Each truck hub bearing has 23 of these rolling elements, so 4.6 million are needed a year. They run between two conical raceways of 13.1° and 16.5° half-angle with a common tip, the datum for the distances here. The inner raceway is usable from 203.4 to 222.4 mm along its slope; a small rib closes its near end at 202.0 mm, and about 0.5 mm of endwise play is wanted. At the far end a rib dished 13.6° takes the thrust on a 2 mm wide band, centred 53.0 mm from the bearing's axis and 217.1 mm from the tip along it. One element carries up to 32 kN across and 1.9 kN endwise, spins at up to 13,000 rpm in grease, and must stand 1 mrad of tilt.

Half the difference between the raceways gives a half-angle of 1.7°. At its place between the ribs the roller is 21 mm long, 13.3 mm in diameter at the large end and 12.0 mm at the small.

The large end is a sphere of 200 mm radius. It meets the dished rib 4.2 mm from the roller's axis, on the middle of the band. That is outside the central oil recess, 6 mm across and 0.6 mm deep, and inside the rounded corner.

At this volume the blank is cold-headed from wire, so both ends have 1.2 mm corner radii that the die can fill. They leave 18.5 mm of flank, all of it on the raceway.

The steel is 100Cr6, hardened through, then ground and honed. The flank is drawn straight; grinding adds a crown that drops 0.04 mm at the ends, against the 0.01 mm that 1 mrad of tilt moves them.

The part in FreeCAD (millimetres):

```python
"""Roller, on its own axis: Z = 0 at the large end, +Z towards the raceways' common tip (the apex)."""

from math import radians, tan

import FreeCAD as App
import Part
from FreeCAD import Vector

TAPER = 1.7  # half the roller's included angle
ROLLER_L = 21
ROLLER_CORNER = 1.2
LARGE_END = 223.5  # from the apex
END_SPHERE = 200  # radius of the large end
RECESS_D, RECESS_DEPTH = 6, 0.6  # oil recess in the large end


def roller_radius(z):
    return (LARGE_END - z) * tan(radians(TAPER))


end_sphere = Part.makeSphere(END_SPHERE, Vector(0, 0, END_SPHERE))
recess = Part.makeCone(RECESS_D / 2, RECESS_D / 2 - RECESS_DEPTH, RECESS_DEPTH)

roller = Part.makeCone(roller_radius(0), roller_radius(ROLLER_L), ROLLER_L).common(end_sphere)
rims = [e for e in roller.Edges if not e.Degenerated and e.isClosed()]
roller = roller.makeFillet(ROLLER_CORNER, rims).cut(recess)

result = roller
Part.show(result)
```
